At the back of the robot's base is a window, and behind it lives the small board whose cells keep the encoders counting. We need something to close that window and carry the board, so that both come out together.

Take the middle of the base's rear face at floor level as datum, x across and z up. The window runs from x = -62 to 62 and z = 114 to 172. Round it are four M5 threads at x = ±75, z = 119 and 184. The face is flat to x = ±86 and up to z = 195. Below, another plate ends at z = 107.5.

The board is 104 × 48 mm, centred at x = 0, z = 143. It hangs inside on four M3 standoffs, 94 × 38 mm apart. Load is negligible, but weld spatter lands here. 1,200 a year.

Nothing here needs a third dimension, so this is a flat blank: 3 mm mild steel, laser cut and painted. Steel shrugs off spatter that would mark a plastic lid, and at 3 mm it stays flat between screws 150 mm apart without folded edges. There is no tool to pay for.

The outline is 170 mm wide and runs from z = 108.5 to 194, which leaves 1 mm to the plate below. It overlaps the window by 23 mm at the sides, 22 at the top and 5.5 at the bottom, where the neighbour allows no more. The corners have a 5 mm radius.

Four 5.5 mm holes take the cover's screws. Four of 3.4 mm, at x = ±47 and z = 124 and 162, take the standoffs' screws from outside. The board passes through the window with 5 mm to spare above and below, so cover and board come off as one.

CAD program (build123d, mm):

```python
"""Battery cover, drawn lying flat: X runs across, Y is the height z above the floor, and Z points outward from the base's rear face at 0."""

import math
from typing import NamedTuple
from build123d import *

PITCH = {3: 0.5, 4: 0.7, 5: 0.8, 6: 1, 8: 1.25, 10: 1.5, 12: 1.75, 25: 1.5, 32: 1.5}
CLEAR = {3: 3.4, 4: 4.5, 5: 5.5, 6: 6.6, 8: 9, 10: 11, 12: 13.5}
SINK = {3: 6.5, 4: 8, 5: 10, 6: 11, 8: 15, 10: 18, 12: 20}  # counterbore diameters for socket screw heads
DRILL_POINT = 140


def grid(xs, ys):
    return tuple((x, y) for x in xs for y in ys)


class Holes(NamedTuple):
    """Drilled holes that enter at plane and run against its normal."""

    plane: Plane
    spots: list
    d: float
    depth: float
    kind: str = "drilled"  # or tapped, reamed
    through: bool = True
    sink: tuple = (0, 0)  # counterbore: diameter, depth
    fine: float = 0  # the pitch of a fine thread

    @property
    def pitch(self):
        return self.fine or PITCH.get(self.d, 0.5)

    @property
    def drill(self):
        return {"tapped": round(self.d - self.pitch, 2), "reamed": self.d - (0.2 if self.d <= 13 else 0.25)}.get(self.kind, self.d)

    @property
    def drill_depth(self):
        return self.depth if self.through or self.kind == "drilled" else self.depth + 2 * (self.pitch if self.kind == "tapped" else 0.5)

    def cutter(self):
        sink_d, sink_depth = self.sink
        mouth = [(sink_d / 2, 0), (sink_d / 2, -sink_depth), (self.d / 2, -sink_depth)] if sink_d else [(self.d / 2, 0)]
        point = self.drill / 2 / math.tan(math.radians(DRILL_POINT / 2))
        foot = [(0, -self.depth)] if self.through else [(self.drill / 2, -self.depth), (self.drill / 2, -self.drill_depth), (0, -self.drill_depth - point)]
        return turned([(0, 0), *mouth, (self.d / 2, -self.depth), *foot])

    def threads(self):
        """Each hole as an internal thread: diameter, pitch, and the points where it begins and ends."""
        ends = [[list(self.plane.from_local_coords((x, y, z))) for z in (0, -self.depth)] for x, y in self.spots]
        return [{"male": False, "d": self.d, "pitch": self.pitch, "from": mouth, "to": foot} for mouth, foot in ends]


class Screws(NamedTuple):
    """A set of socket screws that draws grip of metal onto a joint face. Planes look toward the heads."""

    size: int
    length: int
    grip: float
    spots: list

    def seats(self, joint):
        return [joint.location * Pos(x, y, self.grip) for x, y in self.spots]

    def tapped(self, joint, through=0):
        return Holes(joint, self.spots, self.size, through or self.length - self.grip + 2 * PITCH[self.size], "tapped", bool(through))

    def clear(self, joint, sunk=0):
        return Holes(joint.offset(self.grip + sunk), self.spots, CLEAR[self.size], self.grip + sunk, sink=(SINK[self.size], sunk) if sunk else (0, 0))


def turned(profile):
    """The solid that a closed (radius, z) profile sweeps about Z."""
    with BuildPart() as solid:
        with BuildSketch(Plane.XZ):
            with BuildLine():
                Polyline(*dict.fromkeys((round(r, 6), round(z, 6)) for r, z in profile), close=True)
            make_face()
        revolve(axis=Axis.Z)
    return solid.part


def rounded(corners, radius):
    """A polygon with round corners; a third number gives a corner a radius of its own."""
    if sum(a[0] * b[1] - b[0] * a[1] for a, b in zip(corners, [*corners[1:], corners[0]])) < 0:
        corners = corners[::-1]
    with BuildSketch() as outline:
        Polygon(*[corner[:2] for corner in corners], align=None)
        for x, y, *own in corners:
            if own[0] if own else radius:
                fillet(outline.vertices().sort_by_distance((x, y, 0))[0], own[0] if own else radius)
    return outline.sketch


def frame(x0, x1, y0, y1):
    return [(x0, y0), (x1, y0), (x1, y1), (x0, y1)]


PLATE_SCREWS, BATTERY_SCREWS = (Screws(5, 12, 3, grid((-75, 75), rows)) for rows in ((30, 97), (119, 184)))
BATTERY_OUTLINE = frame(-85, 85, 108.5, 194)
PLATE_RADIUS = 5
BOARD_Z = 143
BOARD_HOLES = grid((-47, 47), (-19, 19))
BATTERY_HOLES = [*[(*spot, CLEAR[5]) for spot in BATTERY_SCREWS.spots], *[(x, BOARD_Z + y, CLEAR[3]) for x, y in BOARD_HOLES]]
corners = BATTERY_OUTLINE
radius = PLATE_RADIUS
thickness = BATTERY_SCREWS.grip
holes = BATTERY_HOLES

with BuildPart() as plate:
    with BuildSketch():
        add(rounded(corners, radius))
        for x, y, d in holes:
            with Locations((x, y)):
                Circle(d / 2, mode=Mode.SUBTRACT)
    extrude(amount=thickness)

result = plate.part
```
